- Shell of a small hollow robot joint: holds motor, rear shaft bearing, brake and electronics on one axis. Datum: its front face, rearward positive, mm.
- Front plate: 52 across, spigot 43.79 x 1.9. Eight M2 screws on a 47 circle enter 4.5.
- Stator: 42 across, from 0.3 to 9.3. End turns: 38.4 across, 2 long.
- Shaft bearing: 23 across, 11 to 15, with a flange 24.5 x 0.8 at its rear.
- Brake: 40 across, 15 to 22. Electronics carrier: 40 across, 22 to 30.1, sheds its heat here. Four M1.6 screws on a 36 circle hold both and enter 3.1.
- Seven leads pass rearward, 17 off the axis, to a plug 14 wide.
- Rear cover: 52 across, starts at 20. Four M1.6 screws on 47.2 enter 3.2.
- The arm may grip the outside with eight radial M2.5 screws at 6.5; peak 8.3 N m.
- 3000 a year.

Everything here is round and must share one axis, so the housing is turned from 6061-T6, which also conducts the electronics' heat. Milling adds the lead slot, 14.4 x 5.

A 43.8 bore centres the housing on the front plate with 0.01 play. The stator is bonded into a 42.05 bore against a shoulder at 9.3. A web 3.2 thick separates motor and brake. It thickens to 4 round the bearing, whose flange lies in a recess that the brake closes, so the bearing can't move either way.

The rear pocket, 40.04, pilots brake and carrier. Its wall runs back to 28.7 and thins to 1 mm inside the cover, which seats on a spigot of 42.32.

The wall round the stator is 5 mm thick and takes the radial threads. At the peak each screw carries 8.3 / (0.026 x 8) = 40 N. These threads open onto the stator, so the arm's screws must enter less than 5 mm.

The part in build123d (millimetres):

```python
"""Motor housing 52. z runs rearward, and the housing's front face, the brief's datum, lies at z = 18.5."""

import math
from functools import cache
from types import SimpleNamespace as Sizes
from build123d import *

THREAD = {1.6: Sizes(pitch=0.35, clear=1.8, sink=3.3, head=3, key=1.5, pan=(3.2, 1.3)),  # ISO metric, socket and pan heads
          2: Sizes(pitch=0.4, clear=2.2, sink=4.2, head=3.8, key=1.5, pan=(4, 1.6)),
          2.5: Sizes(pitch=0.45, clear=2.7, sink=4.9, head=4.5, key=2, pan=(5, 2.1)),
          3: Sizes(pitch=0.5, clear=3.4, sink=6, head=5.5, key=2.5, pan=(5.6, 2.4))}
EDGE, SINK = 0.3, 0.4  # edge break and lead-in; countersink at the mouth of an open thread
SLIP = 0.04
BOND = 0.05
K5 = 0.01
COVER_PLAY = 0.08
BEARING = {"6703": Sizes(bore=17, od=23, width=4, ring=2.2, flange=(24.5, 0.8)), "6705": Sizes(bore=25, od=32, width=4, ring=2.2, flange=(34, 1)),
           "6707": Sizes(bore=35, od=44, width=5, ring=2.2), "6805": Sizes(bore=25, od=37, width=7, ring=3.2, flange=(40, 1.5)),
           "6807": Sizes(bore=35, od=47, width=7, ring=3.2, flange=(50, 1.5))}
CLASS = {
    "S": Sizes(bore=12, tube=14, nose=16.5, flats=15.9, bearing="6703", washer=(0.2, 1.6, 2.4, 11), seal=3, seal_od=23, od=40, pcd=36, screw=1.6, stack_screw=14,
               brake=7, disc=30.5, coil=(23.4, 29), spring=(2.6, 0.3), rim=32, hub=15.2, magnets=(24.4, 26.2, 30.2), tracks=(9.4, 11.5, 14), pairs=15, spanner=1.5, board=42,
               plug=(14, 2.6), pad_y=17, pad_x=(2.4, 4.4, 5.9), wire=(1, 0.6), socket=(8, 4.4), socket_r=16, amps=5, peak=2.5),
    "M": Sizes(bore=19, tube=21, nose=24, flats=23.3, bearing="6705", washer=(0.3, 2, 2.6, 20), seal=4, seal_od=32, od=56, pcd=51, screw=2, stack_screw=16,
               brake=8.5, disc=43, coil=(33, 41.5), spring=(2.6, 0.45), rim=46, hub=22.5, magnets=(34.5, 39, 43), tracks=(13.3, 16.2, 20.5), pairs=21, spanner=2, board=57,
               plug=(19.6, 3.6), pad_y=23.8, pad_x=(3.6, 6.4, 8.2), wire=(1.8, 0.8), socket=(13, 5.5), socket_r=22.5, amps=20, peak=18.5),
    "L": Sizes(bore=28, tube=30, nose=34, flats=33, bearing="6707", washer=(0.4, 2.8, 2.7, 27), seal=4, seal_od=45, od=77, pcd=70, screw=2.5, stack_screw=16,
               brake=9.5, disc=62, coil=(45, 57), spring=(3.2, 0.55), rim=64, hub=32, magnets=(47, 55, 61), tracks=(18.5, 22.2, 29), pairs=29, spanner=3, board=77,
               plug=(24.4, 4.2), pad_y=34, pad_x=(5, 8.6, 10.6), wire=(2.2, 0.8), socket=(15, 6), socket_r=31, amps=30, peak=27)}
GEAR = {
    11: Sizes(cls="S", ratio=51, rated=3.5, peak=8.3, spline=41, band=1.5, ring_end=12, brim_end=17, plate_end=18.5, end=54, pcd=36, screw=2,
              holes=[30 * k for k in range(12)], flex=28, cam=(2.6, 6.8), neck=5.5, roller=2.2,
              stator=42, stack=9, turns=2, gap=29, rotor=20, torque=0.15, holds=0.16, bearing="6703"),
    14: Sizes(cls="M", ratio=101, rated=10, peak=45, spline=50, band=3, ring_end=17, brim_end=21, plate_end=24, end=67, pcd=44, screw=3,
              holes=[30 * k for k in range(12)], flex=37, cam=(3, 8.5), neck=10, roller=2.5,
              stator=50, stack=13, turns=3, gap=35, rotor=28, torque=0.39, holds=0.4, bearing="6705"),
    17: Sizes(cls="M", ratio=121, rated=31, peak=66, spline=60, band=4, ring_end=19.5, brim_end=24, plate_end=27.5, end=68, pcd=54, screw=3,
              holes=[18 * k for k in range(20)], flex=43, cam=(3, 9.5), neck=11, roller=3.5,
              stator=60, stack=13, turns=3, gap=43, rotor=33, torque=0.65, holds=0.55, bearing="6705"),
    20: Sizes(cls="M", ratio=121, rated=52, peak=108, spline=70, band=4, ring_end=22.5, brim_end=26.5, plate_end=30, end=69.5, pcd=62, screw=3,
              holes=[90 * k for k in range(4)] + [22.5 * (k + 0.5) for k in range(16)], flex=51, cam=(3, 10.5), neck=11, roller=4.5,
              stator=71, stack=12, turns=3, gap=52, rotor=42, torque=0.92, holds=0.9, bearing="6805"),
    25: Sizes(cls="L", ratio=121, rated=87, peak=214, spline=84, band=3, ring_end=25, brim_end=32.5, plate_end=36, end=81.5, pcd=77, screw=3,
              holes=[15 * k for k in range(24)], flex=63.5, cam=(3, 12), neck=13, roller=5.5,
              stator=85, stack=17, turns=4, gap=63, rotor=51, torque=1.83, holds=1.7, bearing="6807")}
QUARTERS, CORNERS = [0, 90, 180, 270], [45, 135, 225, 315]
MODULE = {
    "52": Sizes(gear=11, at=(-7, -74), heading=-26, roll=33, turn=86, od=52, front=3.5, ring=(8, 2, 16, 47, 7), flange=(41, 4), fixing=(6, 2.2),
                screws=QUARTERS, boss=0, radial=(8, 2.5, 25, 10), groove=None, step=None, seam=38.5, cover=(52, 42.4)),
    "72": Sizes(gear=17, at=(-180, -46), heading=-22.5, roll=1.5, turn=34.5, od=72, front=10.5, ring=(16, 2.5, 20, 67, 13.2), flange=(60, 4.5), fixing=(10, 3.1),
                screws=QUARTERS, boss=43, radial=(16, 3, 33.5, 7), groove=(45.2, 48.7), step=None, seam=52.5, cover=(72, 60)),
    "82": Sizes(gear=20, at=(-122.5, 73.5), heading=-28.5, roll=1, turn=87, od=82, front=10.5, ring=(16, 2.5, 20, 77, 14.5), flange=(70, 4.5), fixing=(10, 3.1),
                screws=QUARTERS, boss=53, radial=None, groove=(44.5, 49), step=None, seam=54, cover=(82, 70)),
    "98": Sizes(gear=25, at=(-60.5, 191), heading=-43, roll=13, turn=79, od=98, front=12, ring=(20, 3, 25, 92, 16.5), flange=(84, 4.5), fixing=(10, 3.1),
                screws=QUARTERS, boss=68, radial=(20, 3, 42.5, 11.5), groove=None, step=51, seam=64.5, cover=(93, 80)),
    "T74": Sizes(gear=14, at=(-23, -1), heading=-145, roll=0, turn=66, od=70, front=4.5, ring=(8, 3, 30, 64, 8.5), flange=(58, 11), fixing=(12, 7),
                 screws=GEAR[14].holes, rim=[a + k for a in QUARTERS for k in (15, 75)], dowel=None, body=58),
    "T84": Sizes(gear=17, at=(64, 153.5), heading=-145.5, roll=0, turn=96.5, od=80, front=3.5, ring=(12, 3, 35, 74, 7), flange=(71, 8.5), fixing=(14, 3.6),
                 screws=[a for a in GEAR[17].holes if a % 90], blank=QUARTERS, rim=[9 + 36 * k for k in range(10)], dowel=-9, body=66),
    "T95": Sizes(gear=20, at=(122.5, -26), heading=-144, roll=0, turn=124, od=90, front=3.5, ring=(12, 3, 35, 84, 7), flange=(81, 9), fixing=(14, 3.6),
                 screws=QUARTERS, rim=[15 + 30 * k for k in range(12)], dowel=0, body=77, pins=[22.5, 202.5])}
TEE = {
    "T74": Sizes(od=74, mouth=10.5, end=95, cap=98.5, branch=(72, 74), centre=58.5, drop=48, collar=69, blend=5, slant=0, shoulder=18, chamber=66, opening=58.5,
                 sunk=[a + k for a in QUARTERS for k in (30, 60)], tapped=QUARTERS),
    "T84": Sizes(od=84, mouth=10.5, end=108, cap=111.5, branch=(83.4, 83.4), centre=52.5, drop=54, collar=83, blend=3, slant=0, shoulder=0, chamber=76, opening=68,
                 sunk=[36 * k for k in range(10)], tapped=[90, 270]),
    "T95": Sizes(od=95, mouth=11, end=117, cap=131.5, branch=(94, 94), centre=58.5, drop=60, collar=94, blend=4.8, slant=6, shoulder=0, chamber=87, opening=75,
                 sunk=[15 + 30 * k for k in range(12)], tapped=QUARTERS)}
COLLAR_HOLE = 6
RIM_HOLE = 4
SOCKET_DEPTH = COLLAR_HOLE + RIM_HOLE  # takes the flange of the joint below
WINDOW = 20
WINDOW_STEP = 5
LEDGE = 13
GROOVE = 1.4
SPIGOT = 1.5
FOOT = 4
T_WALL = 60
PLATE_SPIGOT = (0.9, 2)
LIP = 0.6
WASHER = 1.2
WEB, REAR_HUB, TURN_GAP, LEAD_SLOT = 3.2, 6.2, 0.5, 5  # the housing's web and longest bearing seat, room round the end turns, width of the leads' slot
WALL_END = 6.7
REAR = 13.5
BUSH_WALL = 1
PLUG_PLAY = 0.4
for c in CLASS.values():
    front = BEARING[c.bearing]
    c.journal, c.seat, c.width = front.bore, front.od, front.width
    c.shaft_bore, c.hole, c.bush = c.tube + 0.5, c.hub + 0.5, c.hub + 2 * BUSH_WALL
    c.notch = (c.plug[0] + PLUG_PLAY, c.pad_y - (c.plug[1] + PLUG_PLAY) / 2)  # width and floor
    c.middle = round((c.hole + c.rim) / 4, 1)  # radius of the header and of the encoder board's screws
    c.stack_seat = c.stack_screw - c.brake - (WEB - 0.1)
for g in GEAR.values():  # places along the bore that follow from the sizes above
    g.c, g.rear = CLASS[g.cls], BEARING[g.bearing]
    g.back = g.end - REAR  # the brake's back
    g.deck = g.back - g.c.brake  # rear face of the housing's web
    g.rear_bearing, g.hub_at = g.deck - g.rear.width, g.deck - min(g.rear.width, REAR_HUB)
    g.stack_end = g.deck - WEB - TURN_GAP - g.turns
    g.stack_at = g.stack_end - g.stack
    g.plate_back = g.stack_at - g.turns - TURN_GAP
    g.seal_at = min(g.cam[1] + 1, g.plate_back - g.c.width - WASHER - LIP - g.c.seal)
    g.front_bearing = g.seal_at + g.c.seal + LIP + WASHER
    g.pilot, g.spigot = g.flex + 0.8, g.stator + 2 * PLATE_SPIGOT[0]
    g.lead_y = min(max(g.c.pad_y, g.gap / 2 + 2.3), g.stator / 2 - 3.4)  # where the leads leave the winding
for name, m in MODULE.items():
    m.g, m.tee = GEAR[m.gear], TEE.get(name)
    m.c = m.g.c
    m.ring_angles = [360 / m.ring[0] * (k + 0.5 * bool(m.tee)) for k in range(m.ring[0])]
    m.free = [a for a in m.g.holes if a not in m.screws + getattr(m, "blank", [])]  # holes for the screws of the next link
    m.pins, sink = getattr(m, "pins", []), THREAD[m.g.screw].sink
    m.sink_mouth = round(sink * 2 / 3, 1) * (m.flange[0] - m.g.pcd < sink + 1)  # where the counterbores break into the rim
    m.ring_thread = m.ring[4] + m.ring[2] - m.g.plate_end - FOOT * bool(m.tee) + 1
for name, t in TEE.items():
    t.seat = MODULE[name].flange[1] + MODULE[name].g.plate_end + FOOT
    t.cap_pcd = t.od - (12 if t.slant else 8.5)
    t.window = (t.seat + LEDGE + 2, t.centre + MODULE[name].flange[0] / 2 - 4)
    t.ways = [(t.centre - WINDOW / 2, SOCKET_DEPTH + WINDOW_STEP), (t.window[0], t.drop - t.chamber / 2 + 4)]  # front end and depth of the harness's way, in two steps


def polar(radius, angle):
    return radius * math.cos(math.radians(angle)), radius * math.sin(math.radians(angle))


def rearward(pcd, angles, z):
    """Places on a bolt circle of a face that looks to the rear."""
    return [Pos(*polar(pcd / 2, a), z) for a in angles]


def forward(pcd, angles, z):
    """Places on a bolt circle of a face that looks to the front."""
    return [place * Rot(180, 0, 0) for place in rearward(pcd, angles, z)]


def outward(d, angles, z):
    """Places round a cylinder."""
    return [Rot(0, 0, a) * Pos(d / 2, 0, z) * Rot(0, 90, 0) for a in angles]


def contour(corners):
    """(radius, z) of a turned outline from its corners (diameter, z) or (diameter, z, chamfer)."""
    plain, points = [Vector(p[0] / 2, p[1]) for p in corners], []
    for k, corner in enumerate(corners):
        beside = (plain[k - 1], plain[(k + 1) % len(plain)])
        points += [plain[k] + (p - plain[k]).normalized() * corner[2] for p in beside] if len(corner) > 2 else [plain[k]]
    return [(p.X, p.Y) for p in points]


def section(corners):
    with BuildSketch(Plane.XZ) as sketch:
        with BuildLine():
            Polyline(contour(corners), close=True)
        make_face()
    return sketch.sketch


def band(inner, outer, z0, z1, edge=0):
    """Corners of a plain ring."""
    return [p + (edge,) * bool(edge) for p in ((inner, z0), (outer, z0), (outer, z1), (inner, z1))]


def drilled_depth(d, depth):
    return depth + 3 * THREAD[d].pitch


def countersink(d):
    return [(0, SINK), (d + 4 * SINK, SINK), (d, -SINK)]


@cache
def tapped(d, depth, sunk=False):
    """A blind thread, with the tap drill's run-on and point."""
    core, deep = d - THREAD[d].pitch, drilled_depth(d, depth)
    mouth = countersink(d) if sunk else [(0, 0), (d, 0)]
    with BuildPart() as hole:
        revolve(section([*mouth, (d, -depth), (core, -depth), (core, -deep), (0, -deep - 0.3 * core)]), Axis.Z)
    return hole.part


@cache
def tapped_through(d, depth):
    """A countersunk thread through a wall."""
    with BuildPart() as hole:
        revolve(section([*countersink(d), (d, -depth), (0, -depth)]), Axis.Z)
    return hole.part


def lead_slot(g):
    """Middle, length, width and corner radius of the slot for the leads in the housing's web."""
    far = max(g.lead_y, g.c.pad_y) + 1.8
    width = max(LEAD_SLOT, abs(g.lead_y - g.c.pad_y) + 3.6)
    return width / 2 - far, g.c.notch[0], width, 2.4


def housing_corners(name):
    """Its rear wall pilots brake and carrier and takes their heat; the rear bearing's flange lies between its web and the brake"""
    m = MODULE[name]
    g, c = m.g, m.c
    pocket, room, seat, bore = c.od + SLIP, winding_room(g)[1], g.rear.od + K5, g.stator + BOND
    top, step, recess, flange = g.back + WALL_END, g.plate_end + PLATE_SPIGOT[1], g.rear.flange[0] + 0.2, g.deck - g.rear.flange[1]
    if m.tee:
        foot, end, wall = g.plate_end + FOOT, g.deck + SPIGOT, min(m.body, T_WALL)
        outside = [(m.od, g.plate_end, EDGE), (m.od, foot, EDGE), (m.body, foot)] + [(m.body, end, EDGE), (wall, end)] * (wall < m.body)
    else:
        (rear, spigot), end = m.cover, m.seam + SPIGOT
        wall = spigot - 0.4
        outside = [(m.od, g.plate_end, EDGE)] + ([(m.od, m.step, EDGE), (rear, m.step)] if m.step else [])
        outside += [(rear, m.seam, EDGE), (spigot - COVER_PLAY, m.seam), (spigot - COVER_PLAY, end), (wall, end + 0.6)]
    return [(g.spigot, g.plate_end, 0.2), *outside, (wall, top, EDGE), (pocket, top, EDGE), (pocket, g.deck), (recess, g.deck), (recess, flange), (seat, flange, 0.2),
            (seat, g.hub_at, EDGE), (room, g.hub_at), (room, g.stack_end), (bore, g.stack_end), (bore, step, EDGE), (g.spigot, step)]


def winding_room(g):
    """Inner and outer diameter of the recess for the rear end turns."""
    return g.rear.od + 3, g.stator - 2.4


def radial_angles(m):
    return [m.radial[3] + 360 * k / m.radial[0] for k in range(m.radial[0])]


def cover_pcd(m):
    return sum(m.cover) / 2


@cache
def make_motor_housing(name):
    m = MODULE[name]
    g, c, (y, *slot) = m.g, m.c, lead_slot(m.g)
    with BuildPart() as housing:
        revolve(section(housing_corners(name)), Axis.Z)
        revolve(section(band(*winding_room(g), g.hub_at, g.deck - WEB)), Axis.Z, mode=Mode.SUBTRACT)
        with BuildSketch(Plane.XY.offset(g.deck - WEB - 0.3)):
            with Locations((0, y)):
                RectangleRounded(*slot)
        extrude(amount=WEB + 0.6, mode=Mode.SUBTRACT)
        with Locations(rearward(c.pcd, CORNERS, g.deck)):  # threads of the stack screws
            if c.pcd > g.stator:
                add(tapped(c.screw, 4), mode=Mode.SUBTRACT)
            else:
                Hole(c.screw / 2, WEB)
        with Locations(forward(m.ring[3], m.ring_angles, g.plate_end)):
            if m.tee:
                Hole(THREAD[m.ring[1]].clear / 2, FOOT)
            else:
                add(tapped(m.ring[1], m.ring_thread), mode=Mode.SUBTRACT)
        if not m.tee:
            with Locations(rearward(cover_pcd(m), CORNERS, m.seam)):
                add(tapped(c.screw, 2 * c.screw + 0.7), mode=Mode.SUBTRACT)
            if m.groove:
                revolve(section(band(m.od - 2 * GROOVE, m.od, *m.groove)), Axis.Z, mode=Mode.SUBTRACT)
            if m.radial:
                with Locations(outward(m.od, radial_angles(m), m.radial[2])):
                    add(tapped_through(m.radial[1], (m.od - g.stator) / 2 + 0.5), mode=Mode.SUBTRACT)
    return housing.part


result = make_motor_housing('52')
```
